Each of the two stages in our vacuum pump blows out through a pair of 8 mm ports in a flat iron floor, and needs a valve that shuts them between pulses. One design must suit both stages: 6,000 a year.

Measure from the line of the two M4 screw threads, which are 16 mm apart. Each port lies 24 mm in front of its own screw. The well round them runs from 5 mm behind the line to 32 mm in front, and is 35 mm wide in the shorter stage, centred on the ports.

A rigid stop clamps the valve from above as far as 7.5 mm in front of the line. From there it slopes up, and leaves 1.4 mm of lift over the port centres.

The valve opens up to 47 times a second (2 × 1,400 / 60) for as long as the pump runs. When shut it holds 1 bar. It lies in warm mineral oil, with some water vapour.

The valve has to flex 47 times a second without cracking and lie flat on its ports. I laser-cut it from 0.3 mm 301 spring steel and tumble it, because a burr would hold it off the seat or start a crack.

Two fingers share one root, so two screws place both. Each finger is 5 mm wide and ends in a 13 mm pad, which laps the 8 mm port by 2.5 mm all round. The pads are 3 mm apart and move independently.

The root ends 7.5 mm from the screws, level with the clamp's edge, which leaves 16.5 mm to bend. At 1.4 mm of lift the stress is about 3 × 193,000 × 0.3 × 1.4 / (2 × 16.5²) = 450 MPa. It rises in step with thickness, so I stay thin. Fillets of 2 mm ease the corners at root and pad. Fatigue life is still to be tested.

Shut, 1 bar on a port is only 0.1 × 50 = 5 N.

The part in build123d (millimetres):

```python
"""Reed."""

from build123d import *

CLEAR = {3: 3.4, 4: 4.5, 5: 5.5, 6: 6.6}
PORT_U = -14
PORT_PITCH = 16
REED_U = -38
REED_T, REED_W, REED_BACK, REED_ROOT, REED_NECK, REED_PAD = 0.3, 30, 4.5, 7.5, 5, 13
REED_REACH = PORT_U - REED_U


def level(points, z):
    return [(u, v, z) for u, v in points]


def rod(d, z0, z1, at=((0, 0),), mode=Mode.ADD):
    with Locations(*level(at, (z0 + z1) / 2)):
        Cylinder(d / 2, abs(z1 - z0), mode=mode)


def bore(d, z0, z1, at=((0, 0),)):
    rod(d, z0, z1, at, Mode.SUBTRACT)


REED_SCREWS = [(0, -PORT_PITCH / 2), (0, PORT_PITCH / 2)]

with BuildPart() as p:
    with BuildSketch() as s:
        with Locations(((REED_ROOT - REED_BACK) / 2, 0)):
            RectangleRounded(REED_ROOT + REED_BACK, REED_W, 1.5)
        with Locations(*REED_SCREWS):
            Rectangle(REED_REACH, REED_NECK, align=(Align.MIN, Align.CENTER))
            with Locations((REED_REACH, 0)):
                Circle(REED_PAD / 2)
        fillet([v for v in s.vertices() if abs(abs(abs(v.Y) - PORT_PITCH / 2) - REED_NECK / 2) < 0.01], 2)
    extrude(amount=REED_T)
    bore(CLEAR[4], 0, REED_T, REED_SCREWS)

result = p.part
```
